The lid of a pocket lighter swings on a barrel clamped between the two halves of the case. This pin holds the barrel and shows on the outside.

Measured along the hinge axis from the outer face of the lower case half:
- Case ears: 0 to 0.6 and 9.4 to 10.0, each with a 2.6 mm hole.
- Between them, a sleeve with a 2.6 mm bore.
- From the far side comes an M1.6 × 0.35 screw, 3.0 mm long under its head. Tightening it must clamp both ears on the sleeve.
- The lid's stop puts about 120 N sideways on each end, 70,000 times.
- Outside, the pin may stand out 1.8 mm at most and must not catch on cloth.
- It goes in last and must come out again for repair, with a screwdriver.

We need 30,000 a year.

The pin is cold-headed from C260 brass, which is ductile enough to head, and is left bare. Heading wastes little metal on a piece that is mostly shank.

The shank is 2.5 mm in diameter and 9.8 mm long. That is 0.2 mm short of the far ear's outer face, so the screw's head lands on the ear and not on the pin. The far end is tapped M1.6, 4.0 mm deep, with a core hole running on by 1.05 mm. The screw engages 2.8 mm and can't bottom.

The tapped end is the weakest section: 4.9 mm² less 2.0 mm² leaves 2.9 mm², and 120 N gives about 41 MPa in shear.

The head is 3.9 mm across, which covers the 2.6 mm hole, and domed to a height of 1.1 mm so that cloth slides over it. A slot 0.4 mm wide and 0.5 mm deep takes the screwdriver.

The model, in CadQuery:

```python
"""Hinge post.

Z = 0 is the outer face of the lower case half, under the head; the shank runs into the case toward -Z."""

import math

import cadquery as cq

POST_D = 2.5
POST_L = 9.8
SCREW_D = 1.6
SCREW_PITCH = 0.35
TAP_L = 4.0
HEAD_D, HEAD_H, HEAD_EDGE, SLOT_W, SLOT_DEEP = 3.9, 1.1, 0.4, 0.4, 0.5


def slotted_head(d, h, edge):
    rise = h - edge
    dome_r = ((d / 2) ** 2 + rise**2) / (2 * rise)
    a = math.asin(d / 2 / dome_r) / 2
    dome_mid = (dome_r * math.sin(a), h - dome_r * (1 - math.cos(a)))
    head = (
        cq.Workplane("XZ")
        .lineTo(d / 2, 0)
        .lineTo(d / 2, edge)
        .threePointArc(dome_mid, (0, h))
        .close()
        .revolve(360, (0, 0), (0, 1))
    )
    slot = (
        cq.Workplane("XY")
        .workplane(offset=h - min(SLOT_DEEP, h / 2))
        .box(d + 1, SLOT_W, h, centered=(True, True, False))
    )
    return head.cut(slot)


# the hinge pin, tapped for the screw
pin = (
    cq.Workplane("XY")
    .circle(POST_D / 2)
    .extrude(-POST_L)
    .faces("<Z")
    .workplane()
    .hole(SCREW_D, TAP_L)
    .faces("<Z")
    .workplane()
    .hole(SCREW_D - SCREW_PITCH, TAP_L + 3 * SCREW_PITCH)
)

result = slotted_head(HEAD_D, HEAD_H, HEAD_EDGE).union(pin)
```
